- Connects the steel sheets of a transformer core to its earthed clamp, so that the core cannot float to a high voltage. This must be the core's only earth connection, as a second could close a current loop.
- Datum: top of the yoke and mid-depth of its stack.
- The stack is 120 mm deep, its sheets standing upright. They are slack during fitting, then squeezed by the clamps.
- The clamp's top flange is 6 mm above the yoke and spans 66 to 116 mm from mid-depth. It has a hole for an M8 bolt at 95 mm; the bolt's flange is 18 mm across. The clamp is painted steel.
- No working current. Varnish bake afterwards, then warm indoor air.
- 1,500 a year.

The simplest contact with a laminated core is a thin tongue between two sheets, held by the pressure that already squeezes the stack. It needs no hole or weld in the yoke.

The strip is an L. One leg goes down at 50 mm from mid-depth and reaches 30 mm into the stack. The other lies on the clamp flange, with a 9 mm hole for the M8 bolt. It stops at 109 mm, inside the flange's edge.

At 0.46 mm thick it hardly parts the sheets, and it bends easily to follow them as the clamps close. The 20 mm width supports the whole of the bolt's 18 mm flange.

Copper suits both the bend and the contact. Tin keeps the surface from oxidising where it meets steel. The clamp's flange must be masked under the strip before it is painted, as paint there would cut the core off from earth. The blank is laser cut, folded once over a 1 mm radius, tumbled to take off burrs that could bridge sheets, and tinned.

The model, in build123d:

```python
"""Core earth strip. The origin is the middle of the bolt hole, on top of the clamp's flange:
95 mm from the stack's mid-depth and 6 mm above the yoke. +y points away from the stack."""

from collections import namedtuple
from build123d import *

UP = (0, 0, 1)
BOTH = (1, -1)
CORNER_R = 2
CLEAR = {6: 7.5, 8: 9, 10: 11, 12: 13.5}  # hole for each thread
STACK = 120
BOARD_T = 6  # from the stack to the clamp's back, and from the yoke up to the top of the clamp's flange
CLAMP_Y = STACK / 2 + BOARD_T
GAUGE = 29  # from a channel's back to its flange holes
GAUGE_Y = CLAMP_Y + GAUGE
SHIM_W, SHIM_T, SHIM_R, SHIM_Y, SHIM_IN, SHIM_TAIL = 20, 0.46, 1, 50, 30, 14  # earths the laminations once
Fold = namedtuple("Fold", "t r width line holes corner", defaults=((), CORNER_R))
SHIM = Fold(SHIM_T, SHIM_R, SHIM_W, [(SHIM_Y - GAUGE_Y, -BOARD_T - SHIM_IN), (SHIM_Y - GAUGE_Y, SHIM_T / 2), (SHIM_TAIL, SHIM_T / 2)],
            [(CLEAR[8], UP, [(0, 0, SHIM_T / 2)])])
fold = SHIM

with BuildPart() as piece:
    with BuildSketch(Plane.YZ):
        with BuildLine(mode=Mode.PRIVATE) as middle:
            FilletPolyline(*fold.line, radius=fold.r + fold.t / 2)
        for side in (Side.LEFT, Side.RIGHT):
            make_face(middle.wire().offset_2d(fold.t / 2, side=side).edges())
    extrude(amount=fold.width / 2, both=True)
    if fold.corner:
        tips = [Vector(s * fold.width / 2, *fold.line[i]) for s in BOTH for i in (0, -1)]
        fillet([piece.edges().sort_by_distance(tip)[0] for tip in tips], fold.corner)
    for d, axis, points in fold.holes:
        with Locations(*[Plane(p, z_dir=axis) for p in points]):
            Cylinder(d / 2, 2 * fold.t, mode=Mode.SUBTRACT)

result = piece.part
```
